At the front of a hollow motor shaft, a bearing's inner ring has to be clamped against the shaft's shoulder. Design the piece that does it; it turns with the shaft.

With z = 0 at the case's front flat and rear positive, the bearing's front face is at z 1.5. Its inner ring has a bore of 30 and a shoulder of 33.2. The shaft ends inside it at z 2.8 and has a bore of 22 for cables, which must stay free. Its six M2 threads are on Ø27 at 60° steps, from z 8.3 to 12.8, reached through open flutes 2.5 wide.

The case opening around the piece is 33.4 across. It holds grease, so the running gap should be about 0.2. Nothing may stand out in front of z -2, because a bracket can lie there.

The shaft can be pulled rearward with 51 N, at up to 566 rpm. Volume is 1,000 a year.

The clamping face, pilot and bore must run true, so they are turned in one chucking from 6061-T6 bar. The piece is then parted off, counterbored, fluted and black anodised.

An outside of 33 gives the 0.2 gap and lets the face bear on the inner ring alone. A pilot of 29.94 centres it in the ring. The pilot ends at z 2.5, 0.3 short of the shaft, so all the clamping force goes into the bearing. Six M2 x 12 screws at 0.15 N m give about 375 N each, far above the 51 N pull.

Counterbores 4 wide and 2 deep sink the heads flush with the front face. They leave 1.0 to the outside but only 0.35 to the bore, the thinnest wall here. The bore is 22.3, so its edge stands back 0.15 from the cables' way. Cables that bend as they leave still touch it at the front, and a sharp edge would chafe them: there it is rounded by 0.15 before anodising. That leaves 0.2 of the thinnest wall flat at the front face.

Through the pilot the screws run in open flutes, since closed holes would leave a wall of under 0.4 beside the bearing.

At z -2 the turning face and its screw heads would have no gap to a bracket, and bearing play or tolerances could make them rub on it. So the front face stands back by 0.3, at z -1.7, and the counterbores' floors are at z 0.3. That leaves 1.2 between the heads and the clamping face, and the screws end at z 12.3, still within their threads.

The part in CadQuery (millimetres):

```python
"""Retainer. Clamps the front bearing's inner ring against the shaft's shoulder."""

import cadquery as cq

FRONT_BOSS_H = 2
EDGE = 0.2  # broken edges
SCREW_CLEAR_D = 2.2
SCREW_HEAD_H = 2
OUTPUT_HOLES = 6
RETAINER_D, RETAINER_BORE_D, RETAINER_PCD, RETAINER_SEAT_D = 33, 22.3, 27, 4
RETAINER_GAP = 0.3  # from the turning face and its screw heads to a bracket on the case's boss
BORE_ROUND = 0.15  # at the front, where cables bend as they leave
FRONT_BEARING = (30, 42, 7, 33.2, 39)  # ISO 15 size 6806, locates the shaft
FRONT_BEARING_Z = 1.5
PILOT_H = 1
PILOT_PLAY = 0.06
FLUTE_W, FLUTE_STOP = 2.5, 0.2  # the retainer's screws pass pilot and journal in open flutes, so that no thin wall lies under the bearing

PILOT_R, PILOT_Z = (FRONT_BEARING[0] - PILOT_PLAY) / 2, FRONT_BEARING_Z + PILOT_H
RETAINER_FACE_Z = RETAINER_GAP - FRONT_BOSS_H
RETAINER_OUTSIDE = [(PILOT_R - 0.1, PILOT_Z), (PILOT_R, PILOT_Z - 0.3), (PILOT_R, FRONT_BEARING_Z), (RETAINER_D / 2, FRONT_BEARING_Z),
                    (RETAINER_D / 2, RETAINER_FACE_Z + EDGE), (RETAINER_D / 2 - EDGE, RETAINER_FACE_Z)]
RETAINER_BORE = [(RETAINER_BORE_D / 2 + EDGE, PILOT_Z), (RETAINER_BORE_D / 2, PILOT_Z - EDGE), (RETAINER_BORE_D / 2, RETAINER_FACE_Z)]
POCKET_START = 180 / OUTPUT_HOLES  # the six screws, the first at 30 degrees from X


# flutes through the pilot
flutes = (
    cq.Workplane("XY", origin=(0, 0, FRONT_BEARING_Z + FLUTE_STOP))
    .polarArray(RETAINER_PCD / 2 + FLUTE_W, POCKET_START, 360, OUTPUT_HOLES)
    .slot2D(3 * FLUTE_W, FLUTE_W)
    .extrude(PILOT_H)
)

retainer = (
    cq.Workplane("XZ")
    .polyline(RETAINER_OUTSIDE + RETAINER_BORE[::-1])
    .close()
    .revolve(360, (0, 0, 0), (0, 1, 0))
    # round on the bore's front edge
    .faces("<Z")
    .edges(cq.selectors.RadiusNthSelector(0))
    .fillet(BORE_ROUND)
    # screws, with their heads sunk into the front face
    .faces("<Z")
    .workplane(origin=(0, 0, 0))
    .polarArray(RETAINER_PCD / 2, POCKET_START, 360, OUTPUT_HOLES)
    .cboreHole(SCREW_CLEAR_D, RETAINER_SEAT_D, SCREW_HEAD_H)
    .cut(flutes)
)

result = retainer
```
